- Carries one switching device, 50 N, on an insulating adapter 45 mm wide. 100,000 a year, two per adapter, the second turned end for end.
- Device side: IEC 60715 TH 35-7.5 profile, 35 over the lips, 27 over the hat, 7.5 high.
- Track side, y measured back from the lips' front: two strips with their face at y 10, 38 across their outer edges. Grooves behind those edges are 1.4 deep, from y 15.05 to 17.4.
- Strip holes: 2.1 across, at x ±15.5, every 5 mm, for a 2.5 × 8 thread-forming screw with a 4.8 head.
- Dimples 0.5 deep in the strips' outer sides at y 12.2, every 5 mm: midway between the holes on the right, level with them on the left.
- Position adjustable in steps of 1.5 mm or finer. With the screw out, the rail must not slide down by itself.
- No exposed metal that would need earthing.

A 5 mm hole pitch has to give steps of 1.5 mm or less. Four holes on each side, offset by 0, 1.25, 2.5 and 3.75 mm against that pitch, bring one into line at every 1.25 mm.

The rail is injection moulded in PA6-GF30 V0, which needs no earth and lets hat, saddle and hooks be one piece.

- **Legs:** two run 39 mm from the hat's middle, so the hooks span 52 mm on the left and 39.5 mm on the right, against the device's tipping.
- **Hooks:** nine, reaching 1.2 mm behind the strips' edges. Side windows let slides form their faces.
- **Screw seat:** 1.2 mm thick. 50 N on 2.5 × 1.2 mm is 17 MPa, and 6.8 mm of screw remains in the strip.
- **Lips:** 0.9 to 1 mm thick right up to the hat's walls, so the device's foot seats fully.
- **Finger:** 0.9 × 1.6 mm, in the right leg, clicks into the dimples and holds the loose rail.
- **Coring:** pockets round the screw seats avoid thick lumps.

The part in build123d (millimetres):

```python
"""Rail. The hat's middle is at z = 0, and the legs point down."""

from build123d import *

WIDTH = 45
LENGTH = 200
WALL = 2
DRAFT = 0.5
PLAY = 0.2
SNUG = 0.1
FACE = 10
SHOULDER = 17.4
HALF = WIDTH / 2
INSIDE = HALF - WALL
STRIP_X = 19
STRIP_BACK = 15.3
GROOVE_X = 17.6
DETENT_Y = 12.2
DETENT_DEPTH = 0.5
HOLE_X = 15.5
RAIL_W, HAT_W, HAT_H, WEB_Y, RAIL_R = 35, 27, 7.5, 6, 0.8
LIP_T, LIP_DRAFT = 1, 0.25  # the lips are as thin as the standard's right up to the hat's walls
WEB_Z = 11.7  # the hat's walls are thinned to leave the standard's room inside
LEG_END = 39
LEG_X = 10.5
SKIRT_X, SKIRT_Y, HOOKS_X = STRIP_X + PLAY, SHOULDER - PLAY, GROOVE_X + PLAY
RAIL_HOLES = (5, -2.5, -21.25, -28.75)  # a vernier on the strips' pitch, for steps of 1.25
RAIL_WINDOWS = ((9.9, 15.6), (2.3, 8), (-16.6, -10.9), (-24.1, -18.4), (-36.8, -27.1))
RAIL_POCKETS = (((12.3, 10.3), (21, 10.3), (21, 1.5), (19.4, 1.5), (19.4, 7.8), (18.2, 9), (12.3, 9)),
                ((12.3, -6.4), (17.3, -6.4), (18.6, -8.1), (21, -8.6), (21, -10.3), (12.3, -10.3)))
BORE_D, SEAT_Y, CLEAR_D, MARK_D, TICK_PITCH, POINTER_Z, NICK_Z = 6.2, 8.8, 2.9, 17.8, 17.2, -3.7, 3.5
FINGER_T, FINGER_W, FINGER_Z, NUB_Z, NUB_X = 0.9, 1.6, RAIL_WINDOWS[-1][1], -35, STRIP_X - DETENT_DEPTH
SIDES = (-1, 1)


def poly(*corners, radius=0):
    area = sum(a[0] * b[1] - a[1] * b[0] for a, b in zip(corners, corners[1:] + corners[:1]))
    with BuildSketch() as outline:
        Polygon(*(corners if area > 0 else corners[::-1]), align=None)
        if radius:
            fillet(outline.vertices(), radius)
    return outline.sketch


def rect(u0, u1, v0, v1, radius=0):
    return poly((u0, v0), (u1, v0), (u1, v1), (u0, v1), radius=radius)


def centred(u, v, wide, high):
    return rect(u - wide / 2, u + wide / 2, v - high / 2, v + high / 2)


def discs(d, *places):
    with BuildSketch() as outline:
        with Locations(*places):
            Circle(d / 2)
    return outline.sketch


def pad(axis, start, end, *sketches, taper=DRAFT, mode=Mode.ADD):
    """Extrudes sketches along x (drawn in y, z), y (in x, z) or z (in x, y). They narrow by the draft from start to end."""
    plane = {"x": Plane.YZ.offset(start), "y": Plane.XZ.offset(-start), "z": Plane.XY.offset(start)}[axis]
    solids = [extrude(sketch, abs(end - start), taper=taper, mode=Mode.PRIVATE) for sketch in sketches]
    add([plane * (solid.mirror(Plane.XY) if (end < start) != (axis == "y") else solid) for solid in solids], mode=mode)


def cut(axis, start, end, *sketches, taper=DRAFT):
    pad(axis, start, end, *sketches, taper=taper, mode=Mode.SUBTRACT)


SIDE_WINDOWS = [rect(FACE - SNUG, STRIP_BACK + SNUG / 2, *window) for window in RAIL_WINDOWS]
HAT_GAPS = [poly((LIP_T - SNUG, s * (RAIL_W + 1) / 2), (LIP_T - SNUG, s * (HAT_W / 2 + PLAY)), (LIP_T + 0.3, s * (HAT_W / 2 - PLAY)),
                 (HAT_H + PLAY, s * (HAT_W / 2 - PLAY)), (HAT_H + PLAY, s * (RAIL_W + 1) / 2)) for s in SIDES]

edge, hat = RAIL_W / 2, HAT_W / 2
holes = [(s * HOLE_X, z) for s in SIDES for z in RAIL_HOLES]
wall = [(0, WEB_Z + 0.3), (0.3, WEB_Z), (WEB_Y - 0.5, WEB_Z - SNUG), (WEB_Y, WEB_Z - 0.6)]
inner, root = SKIRT_X - SNUG / 2, FINGER_Z + PLAY
finger = [(inner, root), (inner, NUB_Z + 1), (NUB_X, NUB_Z + 0.3), (NUB_X, NUB_Z - 0.3), (inner, NUB_Z - 1), (inner + FINGER_T, NUB_Z - 1), (inner + FINGER_T, root)]
with BuildPart() as rail:
    # Saddle with two legs
    pad("y", HAT_H, SKIRT_Y, poly((-HALF, edge), (-HALF, -LEG_END), (-LEG_X, -LEG_END), (-LEG_X, -hat), (LEG_X, -hat), (LEG_X, -LEG_END), (HALF, -LEG_END), (HALF, edge), radius=RAIL_R))
    cut("y", SKIRT_Y, FACE, centred(0, 0, 2 * SKIRT_X + SNUG, LENGTH))
    cut("y", FACE, WEB_Y + 2.5, rect(-LEG_X, LEG_X, WALL - hat, edge - WALL), taper=0)
    # Hat, with its round mark and three ticks
    pad("y", 0, HAT_H, rect(-HALF, HALF, -edge, edge, RAIL_R), taper=0)
    cut("x", -HALF, HALF, poly(*[(y, s * z) for s in SIDES for y, z in wall[::s]]), taper=0)
    cut("y", WEB_Y, WEB_Y + 0.3, discs(MARK_D, (0, 0)), taper=0)
    cut("y", 0, 0.2, *[centred(k * TICK_PITCH, hat + 0.8, 0.5, 3) for k in (-1, 0, 1)], taper=0)
    # Screw seats and the pockets round them
    cut("y", WEB_Y, SEAT_Y, discs(BORE_D, *holes), taper=1)
    cut("y", SEAT_Y, FACE, discs(CLEAR_D, *holes), taper=0)
    cut("y", WEB_Y, SEAT_Y, *[poly(*[(s * x, z) for x, z in pocket]) for s in SIDES for pocket in RAIL_POCKETS], taper=0)
    # Hooks behind the side windows reach into the strips' grooves
    pad("y", STRIP_BACK, SKIRT_Y, *[rect(s * HOOKS_X, s * INSIDE, z0 + SNUG, z1 - SNUG) for s, windows in zip(SIDES, (RAIL_WINDOWS, RAIL_WINDOWS[:-1])) for z0, z1 in windows], taper=0)
    # Gaps behind the hat's lips, side windows, and the pointer between two nicks
    for s in SIDES:
        cut("x", s * HALF, 0, *HAT_GAPS, taper=LIP_DRAFT)
        cut("x", s * HALF, s * HOOKS_X, *SIDE_WINDOWS)
        cut("x", s * HALF, s * (HALF - 2), centred(FACE - 0.4, POINTER_Z, 1.2, 3.4), *[centred(SKIRT_Y, POINTER_Z + k * NICK_Z, 2.2, 1) for k in SIDES], taper=0)
        cut("x", s * HALF, s * (HALF - 0.3), rect(FACE + 1, SKIRT_Y, POINTER_Z - 0.25, POINTER_Z + 0.25), taper=0)
    # In place of the last hook, a sprung finger clicks into the strip's dimples, and presses with 1 N between them
    pad("y", DETENT_Y - FINGER_W / 2, DETENT_Y + FINGER_W / 2, poly(*finger), taper=0)

result = rail.part
```
